We need 500 a year of the middle limb for a three-phase transformer core, which carries the flux of 7.8 V a turn at 50 Hz with low loss inside a coil. The coil's bore is oblong, 126 x 240 mm with semicircular ends, and must keep 2 mm of oil all round after 1.6 mm of binding tape and, on the front and rear faces, a pack of plate and insulation 6 mm thick and up to 36 mm wide. The yokes' middles are 480 mm apart and the yokes will be piled to match this limb; each has a 90° V-notch with its apex at mid-height, which steps sideways through six positions from 7.5 mm left to 7.5 mm right, the lower notch always opposite to the upper, and everything runs in mineral oil at up to 105 °C.

Grain-oriented steel saturates near 2.0 T. The largest plain rectangle that fits the taped bore is about 178 cm² gross and would need about 2.1 T. Six sheet widths from 115 down to 60 mm, piled 215 mm deep, follow the round ends and give 222 cm² gross. At a stacking factor of 0.95 that is 211 cm² net, and 7.8 / (4.44 x 50 x 0.0211) = 1.67 T.

Every sheet is 480 mm from tip to tip, with 45° flanks that fill the notches. The tips move sideways in 3 mm steps, two sheets to a step, drawn as 1.25 mm books. Five sheets in six then bridge any one gap, at 1.67 / √2 x 6/5 = 1.42 T.

The upper and lower tips are offset to opposite sides, so a sheet fits either way up. Turned over, it serves the opposite position, and each width needs only three patterns. These are sheared from slit strip with straight cuts.

The model, in FreeCAD:

```python
"""Centre limb."""

import FreeCAD as App
import Part
from FreeCAD import Vector

PACKETS = [(115, 110), (105, 155), (95, 175), (85, 190), (75, 200), (60, 215)]  # sheet width, depth over the packets
CORE_W, CORE_D = PACKETS[0][0], PACKETS[-1][1]
WINDOW_H = 365
LAP_STEPS = 6
LAP_SHIFT = 3
BOOK = 1.25  # each step is drawn as a book of this thickness
RISE = WINDOW_H + CORE_W  # between the yokes' middles
LAPS = [(step - (LAP_STEPS - 1) / 2) * LAP_SHIFT for step in range(LAP_STEPS)]


def stack(outline):
    """Books of sheets piled along y; outline(half width, shift) gives a sheet's corners."""
    pile = []
    for book in range(round(CORE_D / BOOK)):
        start = book * BOOK - CORE_D / 2
        width = next(w for w, depth in PACKETS if abs(2 * start + BOOK) < depth)
        corners = [Vector(x, -start, z) for x, z in outline(width / 2, LAPS[book % LAP_STEPS])]
        sheet = Part.Face(Part.makePolygon(corners + corners[:1]))
        pile.append(sheet.extrude(Vector(0, -BOOK, 0)))
    return pile[0].multiFuse(pile[1:]).removeSplitter()


end = RISE / 2

result = stack(lambda h, s: [(h, end - h + s), (s, end), (-h, end - h - s), (-h, h - end - s), (-s, -end), (h, h - end + s)])
Part.show(result)
```
